This is the housing of a small four-finger air gripper on a robot. Heights are from its underside, radii from its vertical centre line. We need 500 a year.

- Four pistons, 90 degrees apart, slide outward 3.2 mm at height 27.5. Each is 11.9 mm in diameter and 7 long, seats at radius 6.6, and seals in a 12 H7 bore with a ring 1.5 to 3.5 mm from its back.
- Below each, a finger 7.6 wide turns on a 3 m6 x 16 dowel at radius 12.5, height 10.5. Its upper end follows the piston. Its heel stops at radius 8.3.
- A spring, 5.2 outside, seats at radius 3.6, height 4.2.
- One M5 hose fitting feeds all pistons, up to 7 bar.
- Brackets use an M12 x 1 thread on top, or two M4 through-screws 16 apart at height 43.
- Each dowel carries up to 300 N, when its finger closes empty on the stop at 7 bar.
- Dowels must come out with hand tools. The sliding faces are greased and must resist wear.

Four bores, four pivots and a threaded stem must be true to one centre line, so the body is one piece of 6061-T6. The stem is turned on round bar, then each arm is milled in one set-up. Hard anodising gives the bores and slots their wear face; threads and pin seats stay bare.

Arms 16 mm wide leave 2 mm beside each bore. The bore floors are 0.85 mm apart at their edges, and 2.8 mm drillings join them to a central 3.2 mm feed.

The 7.8 mm slot reaches radius 8.3 as the finger's stop, but ends at height 20, 1.5 mm below the bore. Above that it is only 1 mm deep. The bore's mouth widens to 12.6 mm over that depth, so the seal enters without touching the slot's edges.

Each pin hole is 3.02 mm in the near cheek and 2.985 mm in the far one. Only the far cheek, 4.1 mm thick, grips the dowel, so a short push frees it. A 3 mm groove also crosses the back.

The part in CadQuery (millimetres):

```python
"""Body."""

from math import radians, tan
import cadquery as cq

BODY_W = 34  # over opposite arms
BODY_H = 48.5
ARM_W = 16
RIB_H = 34.8
RIB_CORNER_R = 1.2
RIB_ROOT_R = 2
EDGE_C = 0.7
FOOT_C = 1.5  # lower end of each arm
LEAD_C = 0.3  # mouths of pin holes, slots and pockets
RIM_C = 0.2  # rims of cylinders and mounting holes
MOUNT_D = 4.3  # for M4 screws
MOUNT_PITCH = 16
MOUNT_Z = 43
GROOVE_W = 3  # across the back, above the rib
GROOVE_DEPTH = 5
GROOVE_Z = 37
STEM_D = 12
STEM_L = 14.5
STEM_C = 0.7
RELIEF_D = 10.6
RELIEF_W = 1.5
PORT_D = 5
PORT_CORE_D = 4.2
PORT_DEPTH = 7
PORT_CORE_DEPTH = 9
FEED_D = 3.2  # central air drilling
CROSS_D = 2.8  # drillings to the four cylinders
DRILL_POINT = 118
BORE_D = 12  # H7 and Ra 0.4 as anodised and polished
MOUTH_D = 12.6  # lets the seal pass the slot's edges unsqueezed
BORE_LEAD_ANGLE = 60  # included, from the mouth into the bore
BORE_Z = 27.5
BORE_FLOOR = 6.6  # from the centre line
PIVOT_R = 12.5  # from the centre line
PIVOT_Z = 10.5
PIN_D = 3  # ISO 8734, m6
PIN_SEAT_D = PIN_D - 0.015  # P7, a light press in the far cheek only
PIN_ENTRY_D = 3.02  # slip fit in the near cheek, so that the pin comes out easily for a change of seal or spring
SLOT_W = 7.8
SLOT_FLOOR = 8.3  # from the centre line; the closing stop
SLOT_H = 20
SLOT_END_R = 2.7
TAIL_SLOT_FLOOR = 16  # shallow, so that the cylinder guides its piston nearly to the mouth
POCKET_D = 6  # leaves the spring room to curve as the finger swings
POCKET_FLOOR = 3.6  # in the body, from the centre line
POCKET_Z = 4.2  # the spring runs clear of the mouths of this pocket and of the one in the finger, open and closed
ARMS = {"right": 0, "rear": 90, "left": 180, "front": 270}
FACE = BODY_W / 2
STEM_TOP = BODY_H + STEM_L
FEED_END = BORE_Z - 1.5


def slope(angle):
    return tan(radians(angle))


def on_arm(tool, angle):
    """A tool drawn for the right arm, turned to the arm at the given angle."""
    return tool.rotate((0, 0, 0), (0, 0, 1), angle)


half = ARM_W / 2

# Slab and ribs
rib = (
    cq.Workplane("XY")
    .box(ARM_W, BODY_W, RIB_H, centered=(True, True, False))
    .edges("|Y and >Z")
    .fillet(RIB_CORNER_R)
)
body = (
    cq.Workplane("XY")
    .box(BODY_W, ARM_W, BODY_H, centered=(True, True, False))
    .edges("not <Z")
    .chamfer(EDGE_C)
    .union(rib)
)
roots = body.edges().filter(
    lambda e: abs(abs(e.Center().y) - half) < 0.01
    and abs(e.Center().x) < half + 0.01
    and 0 < e.Center().z < RIB_H + 0.01
)
body = roots.fillet(RIB_ROOT_R)
body = body.faces("<Y or >Y").edges("not <Z").chamfer(EDGE_C)
foot = (
    cq.Workplane("XZ")
    .polyline([(FACE - FOOT_C, 0), (FACE, 0), (FACE, FOOT_C)])
    .close()
    .extrude(half, both=True)
)
for angle in ARMS.values():
    body = body.cut(on_arm(foot, angle))

# Stem with its thread relief, air port and feed drilling
r, relief = STEM_D / 2, RELIEF_D / 2
stem = (
    cq.Workplane("XZ", origin=(0, 0, BODY_H))
    .polyline([(0, 0), (relief, 0), (relief, RELIEF_W), (r, RELIEF_W), (r, STEM_L - STEM_C), (r - STEM_C, STEM_L), (0, STEM_L)])
    .close()
    .revolve(360, (0, 0), (0, 1))
)
port, core, feed, point = PORT_D / 2, PORT_CORE_D / 2, FEED_D / 2, 1 / slope(DRILL_POINT / 2)
thread_end, core_end = STEM_TOP - PORT_DEPTH, STEM_TOP - PORT_CORE_DEPTH
air_port = (
    cq.Workplane("XZ")
    .polyline([
        (0, FEED_END - feed * point), (feed, FEED_END), (feed, core_end - (core - feed) * point), (core, core_end),
        (core, thread_end), (port, thread_end), (port, STEM_TOP), (0, STEM_TOP),
    ])
    .close()
    .revolve(360, (0, 0), (0, 1))
)
body = body.union(stem).cut(air_port)

# Mounting holes, and the groove across the back
body = (
    body.copyWorkplane(cq.Workplane("XZ").workplane(offset=half))
    .pushPoints([(-MOUNT_PITCH / 2, MOUNT_Z), (MOUNT_PITCH / 2, MOUNT_Z)])
    .hole(MOUNT_D, ARM_W)
)
body = (
    body.edges("%CIRCLE")
    .filter(lambda e: abs(e.radius() - MOUNT_D / 2) < 0.01)
    .chamfer(RIM_C)
)
groove = cq.Workplane("XY").box(BODY_W, 2 * GROOVE_DEPTH, GROOVE_W).translate((0, half, GROOVE_Z))
body = body.cut(groove)

# In each arm: cylinder, air drilling, finger slot and spring pocket
bore, mouth, cross = BORE_D / 2, MOUTH_D / 2, CROSS_D / 2
bore_lead = (mouth - bore) / slope(BORE_LEAD_ANGLE / 2)
cylinder = (
    cq.Workplane("XZ", origin=(0, 0, BORE_Z))
    .polyline([
        (0, 0), (0, cross), (BORE_FLOOR, cross), (BORE_FLOOR, bore), (TAIL_SLOT_FLOOR - bore_lead, bore),
        (TAIL_SLOT_FLOOR, mouth), (FACE - RIM_C, mouth), (FACE, mouth + RIM_C), (FACE, 0),
    ])
    .close()
    .revolve(360, (0, 0), (1, 0))
)
wall = [(TAIL_SLOT_FLOOR, SLOT_W / 2), (FACE - LEAD_C, SLOT_W / 2), (FACE, SLOT_W / 2 + LEAD_C)]
tail_slot = (
    cq.Workplane("XY")
    .polyline([(x, -y) for x, y in wall] + wall[::-1])
    .close()
    .extrude(BORE_Z)
)
slot = (
    cq.Workplane("XY")
    .box(FACE - SLOT_FLOOR, SLOT_W, SLOT_H, centered=(False, True, False))
    .edges("|X and >Z")
    .fillet(SLOT_END_R)
    .translate((SLOT_FLOOR, 0, 0))
)
pocket = (
    cq.Workplane("XZ", origin=(0, 0, POCKET_Z))
    .polyline([
        (POCKET_FLOOR, 0), (POCKET_FLOOR, POCKET_D / 2), (SLOT_FLOOR - LEAD_C, POCKET_D / 2),
        (SLOT_FLOOR, POCKET_D / 2 + LEAD_C), (SLOT_FLOOR, 0),
    ])
    .close()
    .revolve(360, (0, 0), (1, 0))
)
for angle in ARMS.values():
    for tool in (cylinder, tail_slot, slot, pocket):
        body = body.cut(on_arm(tool, angle))

# Pin seats. Opposite arms take their pins from the same side.
for near, far in (("XZ", "ZX"), ("YZ", "ZY")):
    body = (
        body.copyWorkplane(cq.Workplane(near).workplane(offset=half))
        .pushPoints([(-PIVOT_R, PIVOT_Z), (PIVOT_R, PIVOT_Z)])
        .cskHole(PIN_ENTRY_D, PIN_D + 2 * LEAD_C, 90, half)
    )
    body = (
        body.copyWorkplane(cq.Workplane(far).workplane(offset=half))
        .pushPoints([(PIVOT_Z, -PIVOT_R), (PIVOT_Z, PIVOT_R)])
        .cskHole(PIN_SEAT_D, PIN_D + 2 * LEAD_C, 90, half)
    )

result = body
```
